- Pivot of a knee joint; it is fixed in the shank's plate, turns in the thigh's plate, and drives an angle sensor.
- Along the axis from the shank plate's inner face (0): shank plate 0–10 with a 20 mm bore; thrust bearing 10–14; thigh plate 14–24 with a 20 mm bush, 8 mm long; thrust bearing 24–28; then a shim of about 0.5 mm.
- The bearings are 35 mm across and need about 0.05 mm of play.
- The sensor's 6 mm shaft comes in from outside to 29 mm and must turn with the pin. Its body starts at 46 mm.
- Radial load 2.2 kN, with a tilting moment of 47 N·m through the thrust bearings.
- Swings 106° at up to 330°/s.
- Four a year.

All seats must be true to one axis, so shank, thread and bore are turned in one chucking, and the head afterwards.

A 32 mm head, 3 mm thick, stops against the shank plate. The seat is 20.04 mm for a press fit; the running part is 19.96 mm. 2.2 kN on the 20 × 8 mm bush is 14 MPa. The shoulder at 28.55 mm takes a washer and an M12 × 1 nut, so the nut can be tight while the shim alone sets the play.

Tilt reaches the washer's edge as about 1.7 kN. If the washer's seat gave no help, the 10.5 mm neck would see some 260 MPa, hence 42CrMo4.

The sensor's shaft enters a 6 mm bore, 17 mm deep. A 10 mm nose beyond the nut holds an M3 set screw that grips it, and the pin ends at 44.55 mm, short of the sensor.

The part in CadQuery (millimetres):

```python
"""Knee pin."""

import cadquery as cq

HEAD_T = 10
THRUST_T = 4
KNEE_PIN_D = 20
PIN_HEAD_D, PIN_HEAD_T, PIN_THREAD_D, PIN_THREAD_L, PIN_NOSE_D, PIN_NOSE_L = 32, 3, 12, 10, 10, 6
KNEE_SHIM_T, END_PLAY = 0.5, 0.05  # the shim is chosen to give this play
PIN_SHANK_L = 2 * (HEAD_T + THRUST_T) + KNEE_SHIM_T + END_PLAY
PIN_END = PIN_SHANK_L + PIN_THREAD_L + PIN_NOSE_L
POT_SHAFT_D = 6
POT_BORE_DEPTH = 17

KNEE_PIN_PROFILE = [(PIN_HEAD_D / 2 - 1, -PIN_HEAD_T), (PIN_HEAD_D / 2, 1 - PIN_HEAD_T), (PIN_HEAD_D / 2, 0), (KNEE_PIN_D / 2 + 0.02, 0), (KNEE_PIN_D / 2 + 0.02, HEAD_T - 1),
                    (KNEE_PIN_D / 2 - 0.02, HEAD_T), (KNEE_PIN_D / 2 - 0.02, PIN_SHANK_L - 0.3), (KNEE_PIN_D / 2 - 0.32, PIN_SHANK_L), (PIN_NOSE_D / 2 + 0.25, PIN_SHANK_L),
                    (PIN_NOSE_D / 2 + 0.25, PIN_SHANK_L + 2), (PIN_THREAD_D / 2, PIN_SHANK_L + 2), (PIN_THREAD_D / 2, PIN_SHANK_L + PIN_THREAD_L - 1), (PIN_NOSE_D / 2, PIN_SHANK_L + PIN_THREAD_L),
                    (PIN_NOSE_D / 2, PIN_END)]
GRUB_Z = PIN_END - PIN_NOSE_L / 2

pin = (
    cq.Workplane("XZ")
    .polyline([(0, -PIN_HEAD_T), *KNEE_PIN_PROFILE, (0, PIN_END)])
    .close()
    .revolve(360, (0, 0, 0), (0, 1, 0))
)
pot_bore = cq.Workplane("XY", origin=(0, 0, PIN_END)).circle(POT_SHAFT_D / 2).extrude(-POT_BORE_DEPTH)
grub_bore = cq.Workplane("XZ", origin=(0, 0, GRUB_Z)).circle(3 / 2).extrude(PIN_NOSE_D)

result = pin.cut(pot_bore).cut(grub_bore)
```
